Front wheels on our lawn machine are polypropylene and turn on a fixed steel journal. Please design the bush between the two.

Measure from the outer face of the steel plate that the bush is clamped against. The journal is 8 mm in diameter. The wheel's hub runs from 3.5 to 35.1 mm; its bore is 14.3 mm at the inner end and narrows by 0.6° a side to 13.6 mm at the outer end. A washer of 16 mm outside diameter and an M8 locknut close the stack. The nut must be tight while the wheel still turns freely, and the wheel must not rub on the plate.

Load: up to 120 N, 32 mm from the plate, at walking pace, in wet soil and grass, without grease. Quantity: 120,000 a year, two per machine.

The nut has to clamp something other than the wheel, so the bush is 35.5 mm long, 0.4 mm past the hub's end. Its 24 mm flange, 3 mm thick, keeps the hub off the plate and leaves it 0.9 mm of end play in all.

PA6 runs dry against polypropylene, and the mean pressure is low: 120 N / (14 × 31.6 mm) = 0.27 MPa. It is injection moulded.

The outside starts at 14 mm and tapers by 0.6° a side, the same as the hub, so the clearance stays near 0.15 mm along the whole length. The bore is 8.15 mm at mid-length and opens by 0.6° toward both ends. Two core pins that meet in the middle form it, which keeps the bore closer to the journal than a taper from one end would.

CAD program (CadQuery, mm):

```python
"""Wheel bush."""

import cadquery as cq
from math import radians, tan

JOURNAL_D = 8
BUSH_D = 14
BUSH_L = 35.5
BUSH_FLANGE = 24
FLANGE_T = 3


def slope(angle):
    return tan(radians(angle))


# The bore is narrowest at mid-length and widens toward both ends.
bore_r = (JOURNAL_D + 0.15) / 2
bore_end_r = bore_r + BUSH_L / 2 * slope(0.6)

result = (
    cq.Workplane("XZ")
    .polyline([
        (bore_end_r, 0),
        (BUSH_FLANGE / 2, 0),
        (BUSH_FLANGE / 2 - FLANGE_T * slope(1), FLANGE_T),
        (BUSH_D / 2, FLANGE_T),
        (BUSH_D / 2 - (BUSH_L - FLANGE_T) * slope(0.6), BUSH_L),
        (bore_end_r, BUSH_L),
        (bore_r, BUSH_L / 2),
    ])
    .close()
    .revolve(360, (0, 0, 0), (0, 1, 0))
)
```
